The housing of an exoskeleton's ankle clutch sits on the foot bracket's outer face (height 0). Angles run anticlockwise about the ankle axis, seen from outside; 0 points forward, 12 degrees down from the sole's line, as the clutch leans back.

- Inside: a toothed wheel of 14 mm radius, and two pawls below the axis that sweep to 23.2 mm radius, up to height 7. A 2 mm stud on each pawl goes on to height 9, into the dial.
- Pawl springs, 2.8 mm across, push outwards at 226 and 314 degrees and need seats at 28.2 mm radius.
- A hand dial, 51 mm across, turns from height 7.3 upwards. Its O-ring, 1.5 mm thick, lies in a groove of 49.4 mm diameter, at 8.8 to 10.8.
- The dial's 3 mm stop pin stands at radius 21, 45 degrees; its 3 mm detent ball and spring at 17.3, 60 degrees.
- M3 screws from behind: radius 20 at 25 and 155 degrees, reaching height 4; radius 28.5 at 252 and 288, reaching 4.5. The second pair also holds the heel's block.

Keep out rain and grit. 200 a year.

Most of this piece is round, so it is turned from aluminium 6061-T6, then milled for the pawls and springs. It is 65 mm across at the foot, 12 mm high and tapers outwards.

The seal sets the upper recess. At 51.7 mm bore the O-ring has (51.7 − 49.4) / 2 = 1.15 mm of room, so it is squeezed by 23%. The recess floor at 7.2 mm stays 0.1 clear of the dial.

Below the floor, a 30 mm bore clears the toothed wheel, and a room of 24.2 mm radius is open on the lower side for the pawls. Solid metal is left above the axis for the stop pin, the detent and two screws. The spring channels are 3.4 mm wide and 3.9 deep, and leave at least 2 mm of wall outside, measured square to the taper. The heel's screws leave 0.5 mm of wall at their tips; above, their holes break out of the taper. A curved hollow saves mass.

The model, in CadQuery:

```python
"""Ankle rim."""

import math
import cadquery as cq

LEAD_IN = 0.4
PRESS = 0.02  # the seat of an m6 dowel is reamed so much under size
DETENT_BORE = 3.1
ANKLE_DISC_D = 65
ANKLE_RIM_H = 12
ANKLE_RIM_CONE = [(ANKLE_DISC_D / 2, 1.5), (28.7, 7.5), (28.3, 11.2), (27.5, ANKLE_RIM_H)]
DIAL_D = 51
HEEL_SCREWS = (28.5, (252, 288))
PAWL_SPRING_ANGLES = (226, 314)
SPRING_CHANNEL = (3.4, 3.9, 28.2)
ANKLE_FLOOR, ANKLE_BORE, PAWL_ROOM_R, ANKLE_RIM_SCREWS = 7.2, 30, 24.2, (20, (25, 155))
ANKLE_HOLLOW, ANKLE_HOLLOW_DEPTH = (21.5, 84, 132, 10.6), 5.7  # a curved slot in the rim's back
DIAL_PLAY = 0.7
DIAL_DETENT = (17.3, 60)
DIAL_STOP = (21, 45)
DIAL_STOP_PIN = (3, 10)


def polar(r, angle, x=0, y=0):
    return x + r * math.cos(math.radians(angle)), y + r * math.sin(math.radians(angle))


def arc_slot(r, start, end, width, depth):
    """A curved slot whose end centres lie at those angles."""
    outer, inner, middle = r + width / 2, r - width / 2, (start + end) / 2
    return (
        cq.Workplane("XY")
        .moveTo(*polar(outer, start))
        .threePointArc(polar(outer, middle), polar(outer, end))
        .threePointArc(polar(width / 2, end + 90, *polar(r, end)), polar(inner, end))
        .threePointArc(polar(inner, middle), polar(inner, start))
        .threePointArc(polar(width / 2, start - 90, *polar(r, start)), polar(outer, start))
        .close()
        .extrude(depth)
    )


def posts(points, d, height):
    return cq.Workplane("XY").pushPoints(points).circle(d / 2).extrude(height)


def seat(point, d, depth):
    """A bore for a bearing, bush or dowel, sunk from the rim's back, with its lead-in."""
    lead_in = cq.Solid.makeCone(d / 2 + LEAD_IN, d / 2, LEAD_IN, pnt=cq.Vector(*point, 0))
    return posts([point], d, depth).union(cq.Workplane(obj=lead_in))


def rim_profile(cone, recess_d, floor):
    """The outside of a joint's bright rim and the recess for its cap."""
    top = cone[-1][1]
    return [(cone[0][0] - 0.3, 0), (cone[0][0], 0.3), *cone, (recess_d / 2 + 0.3, top), (recess_d / 2, top - 0.3), (recess_d / 2, floor)]


RIM_SCREWS = [polar(ANKLE_RIM_SCREWS[0], a) for a in ANKLE_RIM_SCREWS[1]]
BLOCK_SCREWS = [polar(HEEL_SCREWS[0], a) for a in HEEL_SCREWS[1]]
ANKLE_RIM_PROFILE = [(ANKLE_BORE / 2, 0), *rim_profile(ANKLE_RIM_CONE, DIAL_D + DIAL_PLAY, ANKLE_FLOOR), (ANKLE_BORE / 2, ANKLE_FLOOR)]

pawl_room = (
    cq.Workplane("XY")
    .moveTo(-PAWL_ROOM_R, 0)
    .threePointArc((0, -PAWL_ROOM_R), (PAWL_ROOM_R, 0))
    .lineTo(PAWL_ROOM_R, 4)
    .lineTo(-PAWL_ROOM_R, 4)
    .close()
    .extrude(ANKLE_FLOOR)
    .edges("|Z and >Y")
    .fillet(3)
)
spring_channel = (
    cq.Workplane("XY")
    .box(SPRING_CHANNEL[2] + 0.35 - 20, SPRING_CHANNEL[0], SPRING_CHANNEL[1], centered=(False, True, False))
    .edges("|Z")
    .fillet(1.1)
    .translate((20, 0, 0))
)

rim = cq.Workplane("XZ").polyline(ANKLE_RIM_PROFILE).close().revolve(360, (0, 0), (0, 1))
rim = rim.cut(pawl_room).cut(arc_slot(*ANKLE_HOLLOW, ANKLE_HOLLOW_DEPTH))
for angle in PAWL_SPRING_ANGLES:
    rim = rim.cut(spring_channel.rotate((0, 0, 0), (0, 0, 1), angle))
rim = rim.cut(posts(RIM_SCREWS + BLOCK_SCREWS, 3, ANKLE_RIM_H))
rim = rim.cut(posts([polar(*DIAL_DETENT)], DETENT_BORE, ANKLE_FLOOR))
rim = rim.cut(seat(polar(*DIAL_STOP), DIAL_STOP_PIN[0] - PRESS, ANKLE_FLOOR))

result = rim
```
